Fingers must be kept out of a toothed belt drive on the side of a conveyor. Design its cover; ten a year.

Datum: the upper pulley's axis, and the face of the plate behind it. The lower pulley is 115 mm below and can shift 3 mm up or down to tension the belt. Both are 50 mm across their flanges and stand out 45 mm from the plate.

Two posts, 10 mm across and 48.5 mm long, stand on the plate 34 mm to the left of the axis, one 20 mm above it and one 69 mm below. Behind each is an M5 thread.

The plate ends 30 mm above the axis, 157 mm below it and 38 mm to the right. From 30 mm below the axis downward it ends 44 mm to the left; higher up it runs on past the duct. The space behind it is guarded. A cable duct lies 52.5 mm to the left, a column 45 mm to the right, and a beam crosses 64 mm in front of the plate. Expect knocks from tools and some board dust.

The cover is a shallow tray of 1.5 mm DC01 sheet, laser-cut, folded on four sides and powder-coated. Folded edges make thin sheet stiff enough for knocks, and ten a year need no tool.

It is 91 mm wide, which leaves 4.5 mm to the duct and 2 mm to the column. Its height of 221 mm encloses both pulleys wherever the lower one is set.

The tray is 48 mm deep and sits on the 48.5 mm posts, so its inside clears the pulleys' ends by 3.5 mm. Its rim stops 2 mm short of the plate's face, so the cover seats on the posts without rocking. It reaches past the plate and leaves gaps of 7.5 mm at the top, 23.5 mm at the bottom, 3.5 mm on the right and 2.5 mm on the lower left, but only toward the guarded side. The front face lies 50 mm from the plate, well behind the beam.

Two 5.5 mm holes match the posts. Both are on the left, and M5 x 55 screws pass through to the plate.

The model, in OpenSCAD:

```openscad
// Belt cover, drawn from behind: x runs to the left, y up, z toward the plate.
//
// The front face is z = 0, the plate's face z = 50, and the upper pulley's axis x = 775, y = 1257.

$fn = 96;

BELT_COVER_X = [732, 823];
BELT_COVER_Z = [1075, 1296];
BELT_COVER_H = 50;
BELT_COVER_SCREWS = [[746, 1277], [746, 1188]];
CLEAR_5 = 5.5;
eps = 0.01;


// A box between two values on each axis.
module block(x, y, z) {
    translate([x[0], y[0], z[0]])
        cube([x[1] - x[0], y[1] - y[0], z[1] - z[0]]);
}

// A rectangle with its two lower corners rounded.
module trough(width, high, r) {
    hull() {
        for (x = [r, width - r])
            translate([x, r]) circle(r);
        translate([0, high - 1]) square([width, 1]);
    }
}

// The section of sheet folded up at both ends; the inner radius is one thickness.
module folded(width, high, t) {
    difference() {
        trough(width, high, 2 * t);
        translate([t, t]) trough(width - 2 * t, high - t + eps, t);
    }
}

// A sheet on z = 0 with all four edges folded up.
module tray(x, y, high, t) {
    bend = 2 * t;
    translate([x[0], y[1] - bend, 0])
        rotate([90, 0, 0])
            linear_extrude(y[1] - y[0] - 2 * bend)
                folded(x[1] - x[0], high, t);
    translate([x[0] + bend, y[0], 0])
        rotate([90, 0, 90])
            linear_extrude(x[1] - x[0] - 2 * bend)
                folded(y[1] - y[0], high, t);
    for (wall = [[y[0], y[0] + t], [y[1] - t, y[1]]])
        block([x[0] + t + 0.3, x[1] - t - 0.3], wall, [bend + 1, high]);
}


difference() {
    tray(BELT_COVER_X, BELT_COVER_Z, BELT_COVER_H - 2, 1.5);
    for (p = BELT_COVER_SCREWS)
        translate([BELT_COVER_X[0] + BELT_COVER_X[1] - p[0], p[1], -eps])
            cylinder(d = CLEAR_5, h = 1.5 + 2 * eps);
}
```
